- In a torch lifter, a screw's nut raises two bars. This piece ties nut and bars together, and trips the end-of-stroke sensors.
- Datum: screw axis; x sideways, y to the rear.
- Bars: 20 mm, at x ±32, y 0, with M8 threads in their level top ends.
- Nut: flange level with the bar ends, M5 threads at x 0, y ±18. Its 21.8 mm collar rises 22 mm.
- Sensors: flat faces at y 42, range 5 mm.
- Sensor leads hang at x 44, y 26 to 30; stay at least 5 mm away.
- Housing: inside at x ±62, y −67.5.
- At the top of the stroke it stops against a flat block with a 24 mm hole round the screw.
- Motor's peak force: 680 N.
- Dusty, dry; 120 a year.

Two things shape this plate: its top is a stop, and its rear edge is a sensor flag. All four screw heads must therefore sink below the top face. With 9 mm deep counterbores, a 20 mm plate keeps 11 mm under each head. The nut's collar passes through a 22 mm hole and stands 2 mm proud, inside the stop block's hole.

Strength is ample. Each bar takes 340 N at 32 mm, or 10.9 N m. Even with the counterbores taken as full-depth holes, the middle section gives 10,900 / (26 × 20² / 6) = 6 MPa.

The outline is 90 × 68 mm. Behind the bars it tapers to a tongue that ends at y 40, 2 mm from the sensors. The taper leaves the hanging leads about 8 mm of room. S235 is laser-cut, drilled and counterbored. It also gives inductive sensors their full range, which aluminium would not. Blackening adds no thickness to the seats.

The part in build123d (millimetres):

```python
"""Yoke."""

from build123d import *

CLEAR = {3: 3.4, 4: 4.5, 5: 5.5, 6: 6.6, 8: 9, 10: 11, 12: 13.5}
COUNTERBORE = {3: 6, 4: 8, 5: 10, 6: 11, 8: 15, 10: 18, 12: 20}
SENSOR = 18
BACK_Y = (60, 75)
BARS = [(-32, 0), (32, 0)]
BAR_Z = (735, 1295)
YOKE_T = 20
NUT_SCREWS = [(0, -18), (0, 18)]
UP = (0, 0, 1)
RIGHT = (1, 0, 0)
BACK = (0, 1, 0)
CUT, ORIGIN = Mode.SUBTRACT, [(0, 0)]
HANGING = (Align.CENTER, Align.CENTER, Align.MAX)


def both_sides(half):
    """A symmetric outline from its right half."""
    return half + [(-u, v) for u, v in reversed(half)]


def spots(way, level, points):
    """Places on the face that looks toward way at that level; points give the other two coordinates."""
    k = [abs(v) for v in way].index(1)
    return [Plane((*p[:k], level, *p[k:]), x_dir=BACK if k == 0 else RIGHT, z_dir=way).location for p in points]


def holes(places, d, depth):
    with Locations(*places):
        Cylinder(d / 2, depth, align=HANGING, mode=CUT)


def counterbored(places, m, depth, recess):
    holes(places, CLEAR[m], depth)
    holes(places, COUNTERBORE[m], recess)


def outline(points, radii=None):
    """A polygon; radii rounds the corners of those numbers."""
    area = sum(a[0] * b[1] - a[1] * b[0] for a, b in zip(points, points[1:] + points[:1]))
    with BuildSketch() as s:
        Polygon(*(points if area > 0 else points[::-1]), align=None)
        for k, r in (radii or {}).items():
            fillet(s.vertices().sort_by_distance((*points[k], 0))[0], r)
    return s.sketch


def along_z(sketch, zs, mode=Mode.ADD):
    extrude(Plane.XY.offset(zs[0]) * sketch, zs[1] - zs[0], dir=UP, mode=mode)


bars = BARS
front = -28

top = BAR_Z[1] + YOKE_T
with BuildPart() as p:
    along_z(outline(both_sides([(45, front), (45, 12), (16, BACK_Y[0] - SENSOR - 2)]), dict.fromkeys(range(6), 8)), (BAR_Z[1], top))
    holes(spots(UP, top, ORIGIN), 22, YOKE_T)
    counterbored(spots(UP, top, bars), 8, YOKE_T, 9)
    counterbored(spots(UP, top, NUT_SCREWS), 5, YOKE_T, 9)

result = p.part
```
